- Hollow motor shaft of a robot arm joint. It joins motor rotor, gear input, brake and encoder. Distances are from the joint's front face.
- A still-standing or slowly turning 12 mm tube passes through its whole length.
- Gear input: 24 mm bore with a 0.6 mm deep flat, at 16 to 26 mm. It is glued on.
- Two 25 × 37 × 7 mm bearings, at 36 to 43 mm and 70 to 77 mm.
- Magnet rotor: 29.06 mm bore, 46 to 68 mm, glued on from the rear.
- Brake disc: 16 mm bore with a 0.6 mm flat, 80.7 to 90.8 mm.
- Encoder ring: 16 mm bore from 91 mm, with an inner lip at 97 mm to stop on the shaft. An M3 set screw holds it.
- 2 N m at 3,030 rpm, in a sealed, greased housing.
- 60 a year.

All the pieces have to run true to each other, so one shaft carries them, turned from C45 steel. The sealed housing keeps water out, which makes stainless unnecessary.

The 13 mm bore clears the inner tube by 0.5 mm all round. Outside, the diameters step up from each end to a 31 mm collar at 44 to 46 mm. The rotor slides on from the rear and stops there. The 29 mm shoulders at 43 and 70 mm locate the two bearings, whose seats are 25.01 mm for a light press.

The ends are 23.94 and 15.94 mm with 0.6 mm flats. The flats carry torque into the gear and brake, and the rear one also takes the encoder's set screw.

The thinnest wall is 0.87 mm, at the rear flat. At 2 N m its shear stress is only about 7 N/mm². The encoder's set screw loads it harder. At the usual 0.9 N m an M3 presses with about 1,500 N, and this wall dents at 800 N at most (π × 340 N/mm² × 0.87²), towards a tube only 0.5 mm away. So the screw is tightened to 0.2 N m, about 330 N, and held by thread-locker. The shaft ends at 97 mm, where the encoder ring's lip rests.

CAD program (CadQuery, mm):

```python
"""Large rotor shaft."""

import cadquery as cq

GLUE = 0.06
SEAT_GRIP = 0.01
GREASE_SEAL = (12, 18, 3)
BEARING = (25, 37, 7)
STACK = (46, 68)
BRAKE = 79
WAVE_Z = (13, 26)
SHAFT_BORE = 13
TAIL_D = 16
BRAKE_T = 12
CODE_T = 3
CODE_HUB = 4
FLAT = 0.6
EDGE = 0.3

shaft_body = round(BEARING[0] * 1.16)
shaft_collar = shaft_body + 2  # The rotor's stop.

# The shoulders of the rotor's two bearings.
front, rear = STACK[0] - 3, STACK[1] + 2

# Bore, start and end of what each flatted end of the rotor shaft carries.
nose = (BEARING[0] - 1, WAVE_Z[0] + GREASE_SEAL[2], WAVE_Z[1])
tail = (TAIL_D, BRAKE + 1.5, BRAKE + BRAKE_T + CODE_HUB + CODE_T - 1)

d = BEARING[0] + SEAT_GRIP


def cylinder(d, z0, z1):
    return cq.Workplane("XY", origin=(0, 0, z0)).circle(d / 2).extrude(z1 - z0)


# Stepped body, with a lead-in chamfer on each square edge
shaft = cylinder(nose[0] - GLUE, nose[1], nose[2])
for diameter, z0, z1, edges in (
    (d, nose[2], front, "<Z"),
    (shaft_body, front, front + 1, "<Z"),
    (shaft_collar, front + 1, STACK[0], "<Z or >Z"),
    (shaft_body, STACK[0], rear, ">Z"),
    (d, rear, tail[1], ">Z"),
):
    shaft = shaft.union(cylinder(diameter, z0, z1).edges(edges).chamfer(EDGE))
shaft = shaft.union(cylinder(tail[0] - GLUE, tail[1], tail[2]))

# Through bore and the chamfers of both ends
shaft = shaft.cut(cylinder(SHAFT_BORE, nose[1] - 1, tail[2] + 1))
shaft = shaft.faces("<Z or >Z").edges().chamfer(EDGE)

# Flats
for bore, z0, z1 in (nose, tail):
    x0 = (bore - GLUE) / 2 - FLAT
    shaft = shaft.cut(
        cq.Workplane("XY", origin=(x0, 0, z0))
        .box(bore - x0, 16, z1 - z0, centered=(False, True, False))
    )

result = shaft
```
